The nose piece of a small quadcopter holds its pilot camera and, above that, an action camera. Origin on the bottom plate midway between the two front posts, forward is -y, sizes in mm.

- Posts: 3.5 across, 25 tall, at x = ±13. A top plate then closes down on them. It is 1.5 thick and reaches forward to y = -3.2.
- Pilot camera: 19 square, M2 side screws, tilt set by hand from 10° to 40°, lead out at the back.
- Action camera: a two-finger M3 mount, fingers for 1.8 gaps at 4.6 centres. It pushes with 3.6 N.
- Propellers of 38 radius turn about (±56.2, -9.9); stay 2 clear of them.
- Nothing above z = 48 or ahead of y = -40.
- Crashes are normal.
- 500 a year.

I print this in PA12 powder. It is tough, holds a formed thread, and the slots and pockets need no supports.

Two 6.5 mm sleeves with 3.7 mm bores drop over the posts. They are 25 mm tall, so the plates hold them endwise. Between them is a 19.2 mm bay. The cheeks taper 10° toward the nose and pass the propellers with 3.0 mm to spare. Pockets thin each cheek to a web that the side screws can squeeze on the camera.

The pivot slots hold the screws up to 12.8 mm above the plate, and the roof is open over the lens for steep tilts. A deep camera may still touch the floor at 40°, so that needs trying.

Three prongs, 2.8 mm thick, take the action camera 7.5 mm above the roof. If one took 3.6 N sideways at the screw, its root would see about 2 MPa. An M3 screw passes the first prong, threads into the second and ends blind in the third.

The part in CadQuery (millimetres):

```python
"""Camera cage."""

import math
import cadquery as cq

BLEND = 0.5  # edges of the printed pieces
FRONT_POST_X = 13
M2_CLEAR, M3_CLEAR = 2.2, 3.2
POST_D, POST_L = 3.5, 25
SLEEVE_D = 6.5
SLEEVE_PLAY, SLEEVE_MOUTH = 0.2, 0.5  # a push fit as printed, and its lead-in; the plates clamp a sleeve endwise
SLEEVE_BORE, SLEEVE_H = POST_D + SLEEVE_PLAY, POST_L
CAGE_H = 26.5
CAGE_BACK, CAGE_FRONT = -3.6, -30
CAGE_TAPER = 10
CAGE_SHOULDER_R = 3
CAGE_PROFILE = [(-23.8, 0, 0.6), (-29.6, 13.5, 15), (-21, CAGE_H, 8)]
RUN_OUT = 0.1  # blends run out this far past the roof
BAY_W = 19.2  # for a 19 mm micro camera with M2 side screws
BAY_R = 3
FLOOR_T, ROOF_T = 1.4, 1.8
BROW_Y, BROW_R = -16.5, 4.5
FLOOR_NOTCH = (6.8, -8.3, 4)
CHEEK_POCKET = [(-1.7, 1.6, 2), (-22.7, 1.6, 1), (-27.9, 13.4, 14), (-20.5, 23.2, 7), (-1.7, 23.2, 3.5)]
POCKET_SLEEVE_D = 5.5
WEB_BACK, WEB_FRONT = 12.4, 11  # half widths over the pockets' floors
CAMERA_Y, CAMERA_Z, CAMERA_TILT = -16.7, 12.8, 20
PIVOT_SLOT, LOCK_SLOT, LOCK_RISE = 5.2, 6, 3.4  # the upper slot is for cameras with a second screw
RECESS_Y, RECESS_Z, RECESS_TILT = -14.5, 11.6, 35
RECESS_L, RECESS_W, RECESS_DEPTH = 17.5, 12.4, 0.4
PRONG_T, PRONG_PITCH = 2.8, 4.6  # the small M3 finger mount of stripped-down action cameras, not the full-size M5 one
PRONG_TOP, PRONG_BROW, PRONG_TOE = 39, -11, -15.8
PRONG_BACK_R, PRONG_FRONT_R, PRONG_EDGE = 2.5, 3.5, 0.3
PRONG_FLARE = 4.5
PRONG_Y, PRONG_Z = -7.4, 34  # the camera's pivot
PRONG_PILOT, PRONG_FLOOR = 2.5, 1  # an M3 x 10 passes the +x finger, forms its thread in the middle one and ends blind in the third


def polar(radius, angle):
    return radius * math.cos(math.radians(angle)), radius * math.sin(math.radians(angle))


def tan(angle):
    return math.tan(math.radians(angle))


def both_sides(half):
    """A right half completed by its mirror image."""
    return half + [(-x, y, r) for x, y, r in reversed(half) if x]


def outline(corners):
    """A polygon with each corner rounded to its radius."""
    points = [corner[:2] for corner in corners]
    sketch = cq.Sketch().polygon([*points, points[0]])
    for x, y, radius in corners:
        if radius:
            sketch = sketch.reset().vertices(cq.selectors.NearestToPointSelector((x, y, 0))).fillet(radius)
    return sketch.reset()


def sleeve_bore(x):
    """The bore for a standoff, with a lead-in at the lower end."""
    radius = SLEEVE_BORE / 2
    return (
        cq.Workplane("XZ", origin=(x, 0, 0))
        .polyline([(0, 0), (radius + SLEEVE_MOUTH, 0), (radius, SLEEVE_MOUTH), (radius, SLEEVE_H), (0, SLEEVE_H)])
        .close()
        .revolve(360, (0, 0, 0), (0, 1, 0))
    )


def cage_half_width(y):
    """The cheeks run forward as tangents to the sleeves."""
    return FRONT_POST_X + SLEEVE_D / 2 / math.cos(math.radians(CAGE_TAPER)) + y * tan(CAGE_TAPER)


def camera_slots():
    """The pivot slot and the slot above it, through both cheeks."""
    return (
        cq.Workplane("YZ", origin=(0, CAMERA_Y, CAMERA_Z))
        .transformed(rotate=(0, 0, -CAMERA_TILT))
        .moveTo(0, (M2_CLEAR - PIVOT_SLOT) / 2)
        .slot2D(PIVOT_SLOT, M2_CLEAR, 90)
        .moveTo(0, LOCK_RISE)
        .slot2D(LOCK_SLOT, M2_CLEAR)
        .extrude(wide, both=True)
    )


def on_cheek(edge):
    """Whether an edge lies in the outer face of a cheek."""
    points = [edge.positionAt(t) for t in (0, 0.5, 1)]
    return all(math.isclose(abs(p.x), cage_half_width(p.y), abs_tol=0.01) for p in points)


def beside_web(depth):
    """The outline of the room outside the right web, sunk into it by a depth."""
    return outline([(WEB_BACK - depth, 0, 0), (WEB_FRONT - depth, CAGE_FRONT, 0), (wide, CAGE_FRONT, 0), (wide, 0, 0)])


def cheek_pocket():
    """The room sunk into the right cheek; it leaves a web for the camera and a thin sleeve."""
    room = beside_web(0).push([(FRONT_POST_X, 0)]).circle(POCKET_SLEEVE_D / 2, mode="s").reset()
    recess = (
        cq.Workplane("YZ", origin=(wide, 0, 0))
        .moveTo(RECESS_Y, RECESS_Z)
        .ellipse(RECESS_L / 2, RECESS_W / 2, rotation_angle=-RECESS_TILT)
        .extrude(-wide)
        .intersect(cq.Workplane("XY").placeSketch(beside_web(RECESS_DEPTH)).extrude(CAGE_H))
    )
    return (
        recess.union(cq.Workplane("XY").placeSketch(room).extrude(CAGE_H))
        .intersect(cq.Workplane("YZ").placeSketch(outline(CHEEK_POCKET)).extrude(wide))
    )


def prongs():
    """Three flat-topped fingers for the action camera; the outer two flare into the roof."""
    half = PRONG_PITCH + PRONG_T / 2
    foot, root = CAGE_H - ROOF_T / 2, CAGE_H - RUN_OUT
    side = outline([(PRONG_TOE, foot, 0), (CAGE_BACK, foot, 0), (CAGE_BACK, PRONG_TOP, PRONG_BACK_R), (PRONG_BROW, PRONG_TOP, PRONG_FRONT_R)])
    fingers = cq.Workplane("YZ").placeSketch(side).extrude(half + PRONG_FLARE, both=True)
    for x, width in ((half + PRONG_FLARE, 2 * PRONG_FLARE), (PRONG_PITCH / 2, PRONG_PITCH - PRONG_T)):
        fingers = fingers.cut(
            cq.Workplane("XZ")
            .pushPoints([(-x, root + CAGE_H / 2), (x, root + CAGE_H / 2)])
            .slot2D(CAGE_H, width, 90)
            .extrude(-CAGE_FRONT)
        )
    return (
        fingers.edges("%CIRCLE")
        .filter(lambda edge: edge.Center().z > PRONG_Z)
        .fillet(PRONG_EDGE)
        .copyWorkplane(cq.Workplane("YZ", origin=(half, 0, 0)))
        .pushPoints([(PRONG_Y, PRONG_Z)])
        .cboreHole(PRONG_PILOT, M3_CLEAR, PRONG_PITCH, 2 * half - PRONG_FLOOR)
    )


wide = FRONT_POST_X + SLEEVE_D
bay_back, bay_brow, bay_front = [(BAY_W / 2, y) for y in (CAGE_BACK, BROW_Y, CAGE_FRONT)]

# Hood
hood_back, hood_front = [
    outline(both_sides([(cage_half_width(y), 0, 0), (cage_half_width(y), CAGE_H + RUN_OUT, CAGE_SHOULDER_R)]))
    for y in (CAGE_BACK, CAGE_FRONT)
]
cage = (
    cq.Workplane("XZ", origin=(0, CAGE_BACK, 0))
    .placeSketch(hood_back, hood_front.moved(cq.Location((0, 0, CAGE_BACK - CAGE_FRONT))))
    .loft(ruled=True)
    .intersect(
        cq.Workplane("YZ")
        .placeSketch(outline([(0, 0, 0), *CAGE_PROFILE, (0, CAGE_H, 0)]))
        .extrude(wide, both=True)
    )
)
cage = cage.edges().filter(lambda edge: on_cheek(edge) and edge.positionAt(0.5).y < BROW_Y).fillet(BLEND)

# Sleeves
touch = polar(SLEEVE_D / 2, -CAGE_TAPER)
sleeve_outline = (
    outline([(FRONT_POST_X - SLEEVE_D / 2, 0, 0), (*bay_back, 0), (cage_half_width(CAGE_BACK), CAGE_BACK, 0), (FRONT_POST_X + touch[0], touch[1], 0)])
    .push([(FRONT_POST_X, 0)])
    .circle(SLEEVE_D / 2)
    .reset()
    .clean()
)
sleeve = cq.Workplane("XY").placeSketch(sleeve_outline).extrude(SLEEVE_H)
cage = cage.union(sleeve).union(sleeve.mirror("YZ"))

# Camera bay, open to the front, above the lens and behind the floor
cage = cage.cut(
    cq.Workplane("XZ", origin=(0, CAGE_BACK, 0))
    .placeSketch(outline(both_sides([(BAY_W / 2, FLOOR_T, 0), (BAY_W / 2, CAGE_H - ROOF_T, BAY_R)])))
    .extrude(CAGE_BACK - CAGE_FRONT)
)
cage = cage.cut(
    cq.Workplane("XY", origin=(0, 0, CAMERA_Z))
    .placeSketch(outline(both_sides([(*bay_front, 0), (*bay_brow, BROW_R)])))
    .extrude(CAGE_H)
)
cage = (
    cage.edges("%CIRCLE")
    .filter(
        lambda edge: edge.positionAt(0.5).y < BROW_Y - BROW_R
        and math.isclose(abs(edge.positionAt(0.5).x), BAY_W / 2, abs_tol=1e-5)
    )
    .fillet(BLEND)
)
cage = cage.cut(
    cq.Workplane("XY")
    .placeSketch(outline(both_sides([FLOOR_NOTCH, (*bay_back, 0)])))
    .extrude(2 * FLOOR_T)
)

# Cheeks
pocket = cheek_pocket()
cage = cage.cut(pocket).cut(pocket.mirror("YZ"))
pocket_front = CHEEK_POCKET[2][0] + 1.5  # between the hood's blend and the pocket's front edge
cage = (
    cage.edges("%ELLIPSE")
    .filter(lambda edge: on_cheek(edge) and edge.Length() > CAGE_H / 2 and edge.positionAt(0.5).y > pocket_front)
    .fillet(BLEND)
)
cage = cage.cut(camera_slots()).union(prongs())
cage = cage.cut(sleeve_bore(-FRONT_POST_X)).cut(sleeve_bore(FRONT_POST_X))

result = cage
```
